Design the middle storey of a small servo's case, 21.5 mm high between two covers. Datum: centre of the plan, lower joint at z = 0.

- Motor, 17 mm across, at x = 9.75, hanging below z = 16.7. A stall makes 29 W for 8 s, and the case must take that heat.
- Gear plate, 37.9 × 17.9 mm, corner radius 1.3, resting at z = 16.7.
- Circuit board, 18.1 × 17.6 mm, from x = -18.8 to -0.7, top face at z = 4.7. Keep the space above it open for a sensor and wires.
- Lower cover: 40.2 × 20.2 mm, with pilots 37.9 × 17.9 mm, 1 mm high.
- Four 2 mm screws pass through at (±17.8, ±7.8). Two M1.6 screws from above end here at (-3.4, ±8.1), tips at z = 14.3.
- A rubber ring, 0.6 wide and 0.8 high, on a 38.7 × 18.7 mm path at each joint.

The frame opening is 41 × 21 mm. We need 50,000 a year.

The motor, the screws and the open bay all run along z, so one section serves the whole height. I extrude it in 6063-T6, saw it to length and machine only the ends. Aluminium takes the motor's heat. The cradle is 17.2 mm, 0.1 mm a side, for a thin layer of sealant.

The outside is 40.2 × 20.2 mm with 1.2 mm walls. The long screws run in 2.2 mm channels. Two side ribs hold the M1.6 threads, 4 mm deep from z = 16.7, so the screws engage over 2.4 mm.

From above I mill a 38 × 18 mm seat for the plate, with 0.05 mm a side. From below, the same outline 1.3 mm deep takes the pilots, and a bay up to z = 4.7 gives the board a ledge to lie against. Each end has a rebate 0.6 mm deep, so the 0.8 mm ring is squeezed by a quarter. The lip outside it is only 0.35 mm thick and needs care in handling.

The model, in OpenSCAD:

```openscad
// Middle case. Here z counts from the underside of the servo: the lower joint, the brief's z = 0, is at z = 5.3.

$fn = 96;
eps = 0.01;

BOTTOM_TOP = 5.3;
MIDDLE_TOP = 26.8;
OUTPUT_X = -10.1;
SCREW_X = 17.8;
SCREW_Y = 7.8;
TOP_SCREW_X = -3.4;
TOP_SCREW_Y = 8.1;
CORNERS = [for (sx = [-1, 1], sy = [-1, 1]) [sx * SCREW_X, sy * SCREW_Y]];
TOP_SCREWS = [for (sy = [1, -1]) [TOP_SCREW_X, sy * TOP_SCREW_Y]];
CENTRE_X = OUTPUT_X + 0.4 * (12 + 43) / 2;
MOTOR_X = CENTRE_X + 0.3 * (9 + 50) / 2;
SEAT_L = 38.0;
SEAT_W = 18.0;
SEAT_R = 1.3;
REBATE_DEPTH = 0.6;
REBATE = [39.5, 19.5, 1.6];
CASE_L = 40.2;
CASE_W = 20.2;
CASE_R = 1.4;
CASE_WALL = 1.2;
CRADLE_BORE = 17.2;
CRADLE_WALL = 1.2;
HORN_X = 15.8;
HORN_GAP = 12.4;
CHANNEL_D = 2.2;
CHANNEL_BOSS_D = 4.4;
CHANNEL_SLIT = 1.5;
SIDE_RIB_D = 3.4;
WEDGE_R = 0.8;
PILOT_DEPTH = 1.3;
BAY_END = -0.5;
TOP_THREAD = 1.6;
TOP_TAP_DRILL = 1.25;
TOP_THREAD_DEPTH = 4.0;
TOP_DRILL_DEPTH = 4.8;
PLATE_Z = 22.0;
BOARD_Z = 9.0;
BOARD_T = 1.0;

module rounded(length, width, radius) {
    offset(r = radius)
        square([length - 2 * radius, width - 2 * radius], center = true);
}

module discs(diameter, places) {
    for (p = places)
        translate(p) circle(d = diameter);
}

module room() {
    rounded(CASE_L - 2 * CASE_WALL, CASE_W - 2 * CASE_WALL, CHANNEL_D / 2);
}

module hollow() {
    // Bay for the electronics
    difference() {
        // The wedges between cradle and side walls are filled to a round root
        offset(r = WEDGE_R) offset(delta = -WEDGE_R)
            difference() {
                room();
                translate([MOTOR_X, 0]) circle(d = CRADLE_BORE + 2 * CRADLE_WALL);
                translate([MOTOR_X, -CASE_W / 2]) square([CASE_L / 2, CASE_W]);
            }
        discs(CHANNEL_BOSS_D, [CORNERS[0], CORNERS[1]]);
        discs(SIDE_RIB_D, TOP_SCREWS);
    }

    // Screw channels, slit towards the bay
    for (p = [CORNERS[0], CORNERS[1]])
        translate(p) rotate(-45 * sign(p[1])) {
            circle(d = CHANNEL_D);
            translate([0, -CHANNEL_SLIT / 2]) square([CHANNEL_BOSS_D, CHANNEL_SLIT]);
        }

    // Motor bore
    translate([MOTOR_X, 0]) circle(d = CRADLE_BORE);

    // Channel along the end wall, with room for the horn
    intersection() {
        room();
        translate([SCREW_X - CHANNEL_D / 2, -CASE_W / 2]) square([CASE_L / 2, CASE_W]);
    }
    translate([HORN_X, -HORN_GAP / 2]) square([SCREW_X - HORN_X, HORN_GAP]);
}

// The extruded section of the middle case: a bay for the electronics and a cradle for the motor
module case_profile() {
    difference() {
        rounded(CASE_L, CASE_W, CASE_R);
        hollow();
    }
}

module middle_case() {
    bay_l = SEAT_L / 2 + BAY_END;

    difference() {
        translate([0, 0, BOTTOM_TOP])
            linear_extrude(MIDDLE_TOP - BOTTOM_TOP) case_profile();

        // From above: seat of the gear plate, seal rebate, and the threads of the top screws
        translate([0, 0, PLATE_Z])
            linear_extrude(MIDDLE_TOP - PLATE_Z + eps) rounded(SEAT_L, SEAT_W, SEAT_R);
        translate([0, 0, MIDDLE_TOP - REBATE_DEPTH])
            linear_extrude(REBATE_DEPTH + eps) rounded(REBATE[0], REBATE[1], REBATE[2]);
        translate([0, 0, PLATE_Z - TOP_THREAD_DEPTH])
            linear_extrude(TOP_THREAD_DEPTH + eps) discs(TOP_THREAD, TOP_SCREWS);
        translate([0, 0, PLATE_Z - TOP_DRILL_DEPTH])
            linear_extrude(TOP_DRILL_DEPTH + eps) discs(TOP_TAP_DRILL, TOP_SCREWS);

        // From below: seal rebate, seat of the bottom cover's pilots, and the board's bay
        translate([0, 0, BOTTOM_TOP - eps]) {
            linear_extrude(REBATE_DEPTH + eps) rounded(REBATE[0], REBATE[1], REBATE[2]);
            linear_extrude(PILOT_DEPTH + eps) rounded(SEAT_L, SEAT_W, SEAT_R);
            linear_extrude(BOARD_Z + BOARD_T - BOTTOM_TOP + eps)
                translate([BAY_END - bay_l / 2, 0]) rounded(bay_l, SEAT_W, SEAT_R);
        }
    }
}

middle_case();
```
